A short shaft passes the turning of a bevel gearbox on to a screw jack. The two units stand fast, with their 16 mm shaft ends in line and 178 mm apart. A jaw coupling sits at each end of the gap: its hubs have 16 mm bores with keyways for 5 x 5 x 18 mm keys, take 25 mm of shaft each, and keep 28 mm between the shaft ends. The inner hub of each coupling clamps on this shaft; the outer one is split, so that the shaft goes in from the side with both couplings on. The shaft turns at 600 rpm under about 7 N m, and sees up to 60 N m if a jack jams. It runs indoors under a guard. Make 200 a year.

The length follows from the gap: 178 mm less two spaces of 28 mm is 122 mm. Each end is turned to 16 mm over 25 mm for its hub. The 72 mm between them stay at 20 mm, so each hub meets a shoulder that sets how far the shaft goes in.

The weakest place is a keyed end. Counting only the 13 mm circle left beside the 3 mm deep keyway, 60 N m gives 139 MPa of shear, and that only in a jam; C45 is enough without hardening.

Both keyways are milled on the same side, in one clamping, and 0.03 mm under 5 mm so that they hold their keys tight. Blackening protects the shaft without changing its fits.

The model, in CadQuery:

```python
"""Side shaft."""

import cadquery as cq

JACK_Y = 350
STUB_D, STUB_L, SHAFT_D, KEY, COUPLING = 16, 25, 20, (5, 18, 3), (55, 78, 30)  # KEY: width, length and depth in the shaft, DIN 6885; COUPLING: diameter, length and hub
KEYWAY_W = KEY[0] - 0.03  # P9, a tight fit
BOX_STUB = 82
JACK_STUB = 90
SPIDER = COUPLING[1] - 2 * STUB_L
SIDE_SHAFT_L = JACK_Y - JACK_STUB - BOX_STUB - 2 * SPIDER


def shaft_section(length):
    half = [(0, length / 2), (STUB_D - 1, length / 2), (STUB_D - 0.02, length / 2 - 0.5), (STUB_D - 0.02, length / 2 - STUB_L), (SHAFT_D, length / 2 - STUB_L)]
    return [(d, -z) for d, z in half] + half[::-1]


length = SIDE_SHAFT_L

result = (
    cq.Workplane("XY")
    .polyline([(x, d / 2) for d, x in shaft_section(length)])
    .close()
    .revolve(360, (0, 0, 0), (1, 0, 0))
    .copyWorkplane(cq.Workplane("XY", origin=(0, 0, STUB_D / 2 - KEY[2])))
    .pushPoints([(-(length - STUB_L) / 2, 0), ((length - STUB_L) / 2, 0)])
    .slot2D(KEY[1], KEYWAY_W)
    .cutBlind(STUB_D)
)
```
